A worm gearbox that drives a mower's track must be held 18 mm inboard of a 6 mm chassis plate and centred on that plate's 50.3 mm hole. The gearbox face (datum) has a 70 mm pilot 2 mm high, a 40 mm hollow shaft that stands 2.5 mm proud and turns, and four M8 threads on an 85 mm circle at 45° to the level, and a 32 mm drive shaft runs out through the plate. The joint carries 110 N·m at peak in both directions, in the wet, and 800 are needed a year.

The piece has to centre the gearbox at one end and the plate at the other, so both locating diameters are turned on one axis. At the gearbox a 70.1 mm recess takes the pilot. At the plate a 50 mm spigot, 3 mm long, enters the hole and stays inside its 6 mm.

The recess is 3.5 mm deep rather than 2. The turning hollow shaft stands 2.5 mm proud and so keeps 1 mm clear of the recess floor. The 40 mm bore leaves 4 mm all round the drive shaft.

Four 9 mm holes let the gearbox bolts clamp everything together. At 110 N·m each carries 110 / (4 × 0.0425) = 650 N sideways, little for an M8. The outside is 104 mm, which leaves 5 mm of metal outside the holes.

In 6061 aluminium it weighs about 0.3 kg, against 0.9 kg in steel. It is turned from a slug, then drilled, and needs no coating.

The part in OpenSCAD (millimetres):

```openscad
// Gearbox spacer.

$fn = 192;

BAR = 6;
M8_HOLE = 9;
BODY_Y = 298;  // outer face of the chassis plate, from the machine's middle
WALL_T = BAR;  // the chassis plate carries the track in bending
WALL_Y = BODY_Y - WALL_T;
GEARBOX_FACE_Y = 274;
GEARBOX_PILOT = 70;
GEARBOX_PCD = 85;
SPACER_D = 104;
SPACER_BORE = 40;
SPACER_SPIGOT = 50;
SPIGOT_L = 3;
PILOT_DEPTH = 3.5;
CHAMFER = 0.5;
eps = 0.01;

length = WALL_Y - GEARBOX_FACE_Y;

// Half section of the turned piece: x is the radius, y the height.
module section() {
    outer = SPACER_D / 2;
    spigot = SPACER_SPIGOT / 2;
    bore = SPACER_BORE / 2;
    pilot = GEARBOX_PILOT / 2 + 0.05;
    top = length + SPIGOT_L;

    polygon([
        [bore, PILOT_DEPTH],
        [pilot, PILOT_DEPTH],
        [pilot, CHAMFER],
        [pilot + CHAMFER, 0],
        [outer - CHAMFER, 0],
        [outer, CHAMFER],
        [outer, length],
        [spigot, length],
        [spigot, top - CHAMFER],
        [spigot - CHAMFER, top],
        [bore, top]
    ]);
}

module gearbox_bolts() {
    for (a = [45, 135, 225, 315])
        rotate(a)
            translate([GEARBOX_PCD / 2, 0, 0])
                children();
}

difference() {
    rotate_extrude() section();
    gearbox_bolts()
        translate([0, 0, -eps])
            cylinder(d = M8_HOLE, h = length + 2 * eps);
}
```
